A light strip marks the front right corner of a cleaning robot. It fills part of a sloping gap between two moulded covers and must glow evenly.

- The covers' walls are 3.5 mm thick and lie in one flat plane. Only the lower cover's outer face falls away toward the gap, by 1.7 mm over its last 20 mm, which leaves 1.8 mm of wall at its edge.
- The gap rises outward at 21 degrees. It is about 28 mm high, measured upright, and about 130 mm long, measured level. The lit part starts about 4 mm above the lower cover's edge and ends about 5 mm short of the gap's outer end, where the lower cover turns up. The lens is bonded behind the upper cover.
- Light source: a circuit board 100 × 12 mm with six LEDs in a row, and two holes for 2.9 mm screws, 90 mm apart.
- Free depth behind the covers: 20 mm. At the gap's outer end the edge of a frame stands 14 mm behind their outer surface.
- Splashes, cleaning agents, knocks from trolleys.
- 1,200 a year.

An even glow from six separate LEDs needs distance and a diffusing material. I injection-mould the lens in diffusing polycarbonate, which also takes the knocks.

The lit part is a sloping bar, 20 mm high, that stands 1.5 mm proud of the covers' plane, and 3.2 mm proud of the lower cover's edge, so that it is seen from the side. It is hollow, with a front and walls 2 mm thick. Its sides lean 2 degrees to leave the mould.

Two bosses on the back of the flange that bonds the lens hold the board 10 mm behind the covers' surface. That puts 9.5 mm between the board and the inside of the front, where the light of neighbouring LEDs can mix. The screws form their own thread in 2.3 mm holes.

The 100 mm board can't light the bar evenly. Along its slope the bar is 130 mm long inside, so even an LED at that board's very end would give the bar's end just 8% of the light that it throws straight ahead (cos⁴ of 58 degrees); midway between LEDs 16 mm apart, the front would get under two thirds of the light that it gets over an LED. Bosses inside the bar, 6 mm thick and with steel screws in them, would also stand in the light and leave dark spots on the front.

So I ask the board's designer for a board 122 mm long and 1.6 mm thick, with 14 LEDs 9 mm apart and at most 2.5 mm wide. A longer one would reach over the frame's edge, just 2.4 mm behind it, where a knock could crack it. Its screw holes, still 90 mm apart, lie in two lugs, 14 mm above the row of LEDs. The bosses are drawn to suit: they stand clear of the bar and are 4.5 mm high, with holes 5.5 mm deep for screws 6.5 mm long. That brings the light midway to about 95%. Only the last 5 mm at each end stay clearly dimmer, down to about a third at the very end.

Behind the covers a 2 mm flange, 42 mm high, reaches 12 mm above the lit bar, 10 mm below it and 13 mm past its outer end. It closes the gap above the bar and laps 8 to 10 mm behind the upper cover, where it is bonded. The bond keeps splashes out there, but not below: a flange that ended with the bar would leave a slot about 4 mm wide along the lower cover, and 5 mm at the outer end, and splashes could reach the board through it. So the flange also laps 6 to 8 mm behind the lower cover. It lies 1 mm deeper there, for a strip of soft closed-cell foam, 2 mm thick and 5 mm wide, which the lower cover presses to 1 mm. The strip is stuck to the flange, and both its ends run on to the bond.

The part in CadQuery (millimetres):

```python
"""Right slant lens, drawn at its place on the robot: z = 0 is the floor, x = 0 the robot's middle, and the robot faces -y.
CORNER is the covers' outer surface on the left side; the left lens is drawn there and mirrored."""

from math import cos, radians, sin, tan
import cadquery as cq

Z = cq.Vector(0, 0, 1)
PILOT = {2.9: 2.3, 4.2: 3.4, 4.8: 3.9}  # cored holes for thread-forming screws


def facet(point, heading, lean, uv=(0, 0)):
    """A plane that faces heading and leans back; point has the coordinates uv on it."""
    h, t = radians(heading), radians(lean)
    x_dir, z_dir = (-sin(h), cos(h), 0), (cos(h) * cos(t), sin(h) * cos(t), sin(t))
    plane = cq.Plane(point, x_dir, z_dir)
    return cq.Plane(plane.toWorldCoords((-uv[0], -uv[1], 0)), x_dir, z_dir)


def outline(corners, z, grow=0.0):
    """The wire through corners (u, v), counterclockwise, at height z, with every side moved out by grow."""
    points = [cq.Vector(u, v, z) for u, v in corners]
    moved = []
    for before, here, after in zip(points[-1:] + points, points, points[1:] + points[:1]):
        m, n = ((q - p).normalized().cross(Z) for p, q in ((before, here), (here, after)))
        moved.append(here + (m + n) * (grow / (1 + m.dot(n))))
    return cq.Wire.makePolygon(moved, close=True)


def drafted(corners, z0, z1, draft, grow=0.0):
    """An extrusion with the size of corners at z = 0, narrowing upward."""
    wires = [outline(corners, z, grow - z * tan(radians(draft))) for z in (z0, z1)]
    return cq.Workplane(obj=cq.Solid.makeLoft(wires, True))


WALL = 3.5
HEM_Z = 210
NOSE_Y = -400
NOSE_HALF = 159
CORNER = facet((NOSE_HALF, NOSE_Y, HEM_Z), -53, 1.2, (0, HEM_Z))
LENS_PROUD = 1.5
SLANT_LENS, SLANT_LENS_DEPTH = [(39, 824), (164, 872), (164, 892), (39, 844)], WALL + 2  # on the corner facet
SLANT_FLANGE = [(29, 820), (164, 872), (164, 904), (29, 852)]
FOAM_ROOM, SLANT_SEAL = 1, [(29, 810), (177, 867), (177, 902), (160, 902), (160, 874), (29, 824)]  # the flange behind the lower cover, set deeper for a foam strip
BOARD_HOLES = [(45, 14), (-45, 14)]  # in the board's lugs, above its row of LEDs
BOARD_DEPTH = 10
SCREW = 2.9


def lens_bosses(lens):
    """They stand on the flange's back, out of the light; their holes go 1 mm into the flange."""
    length, root = BOARD_DEPTH - WALL - 1, 0.7
    spread = length * tan(radians(0.6))
    boss = cq.Solid.makeCone(SCREW, SCREW + spread, length + root)
    pilot = cq.Solid.makeCone(PILOT[SCREW] / 2, PILOT[SCREW] / 2 - spread, length)
    spots = (
        cq.Workplane("XY", origin=(101.5, 858, -BOARD_DEPTH))
        .transformed(rotate=(0, 0, 21))
        .pushPoints(BOARD_HOLES)
    )
    return (
        lens
        .union(spots.eachpoint(lambda place: boss.moved(place), True))
        .cut(spots.eachpoint(lambda place: pilot.moved(place), True))
    )


def make_left_slant_lens():
    """The lens in the corner facet's own frame: z = 0 is the covers' outer surface."""
    flange = drafted(SLANT_FLANGE, WALL - SLANT_LENS_DEPTH, 0, 1, grow=0.3).translate((0, 0, -WALL))
    seal = drafted(SLANT_SEAL, -2, 0, 1).translate((0, 0, -WALL - FOAM_ROOM))
    hollow = drafted(SLANT_LENS, -8, -0.5, 2, grow=-2).faces(">Z").edges().fillet(1)
    lens = drafted(SLANT_LENS, -WALL, LENS_PROUD, 2).union(flange).union(seal).cut(hollow)
    return lens_bosses(lens)


part = make_left_slant_lens().val().moved(CORNER.location)

result = cq.Workplane(obj=part).mirror("YZ")
```
